Inside a lamp's arm, a coil spring balances the head. This part holds the spring's outer end on a pull rod and sets its preload.

- Arm tube: 28 mm bore, with a window in its top, 30 mm long and 16 mm wide, over the spring's end while the arm is level. The spring is set in that position.
- Spring: 26.5 mm outside, 16.5 mm inside, 277 mm long when free and 218 mm when fitted. It pushes with 960 to 1,630 N.
- Rod: M12 × 1, threaded over its last 75 mm. During assembly its end stands only 238.5 mm beyond the spring's fixed seat. The part must still catch the thread with the spring slack.
- It must turn under load, by hand, with a simple pin through the window, at whatever angle it has stopped.
- It slides in the greased tube as the arm moves.
- Yearly need: 400.

With the spring slack, the rod's end is 277 − 238.5 = 38.5 mm short of the spring's end. A plain nut would never reach it. So the nut has a 50 mm shank that goes down inside the spring, with the thread at its tip, and 11.5 mm is engaged before any force builds up. The nut then tensions the spring by itself, without a press.

The shank is 15.5 mm across, 0.5 mm clear of the coils all round. Behind the 18 mm of thread the bore opens to 12.5 mm. The ring left there carries 1,630 N over 66 mm², 25 MPa.

The 27.7 mm head seats the spring and guides the nut in the tube. Eight 4 mm holes round it are 45° apart. With the arm level, the window shows about 60° of the head, so one hole is always in reach. Fully lowered, the arm draws the nut 22.5 mm inward, and the holes are out of the window.

Brass turns easily and runs well on the steel rod and in the stainless tube.

The part in CadQuery (millimetres):

```python
"""Adjusting nut."""

import cadquery as cq

SLIDER_D = 27.7
SHANK_D = 15.5
ROD_D = 12
ADJUSTER_L, ADJUSTER_SHANK, ADJUSTER_THREAD, ADJUSTER_HOLE_Z = 12, 50, 18, 6  # the shank reaches the rod while the spring is still slack

tapped = ADJUSTER_THREAD - ADJUSTER_SHANK

head = cq.Workplane("XY").circle(SLIDER_D / 2).extrude(ADJUSTER_L).edges("%CIRCLE").chamfer(0.5)
shank = cq.Workplane("XY").circle(SHANK_D / 2).extrude(-ADJUSTER_SHANK).faces("<Z").edges().chamfer(0.8)

result = (
    head.union(shank)
    .faces(">Z")
    .workplane()
    .cboreHole(ROD_D, ROD_D + 0.5, ADJUSTER_L - tapped)
)

# eight radial holes, 4 in diameter and 5 deep
hole = cq.Workplane("YZ", origin=(SLIDER_D / 2 - 5, 0, ADJUSTER_HOLE_Z)).circle(4 / 2).extrude(5 + 2)
for k in range(8):
    result = result.cut(hole.rotate((0, 0, 0), (0, 0, 1), 45 * k))
```
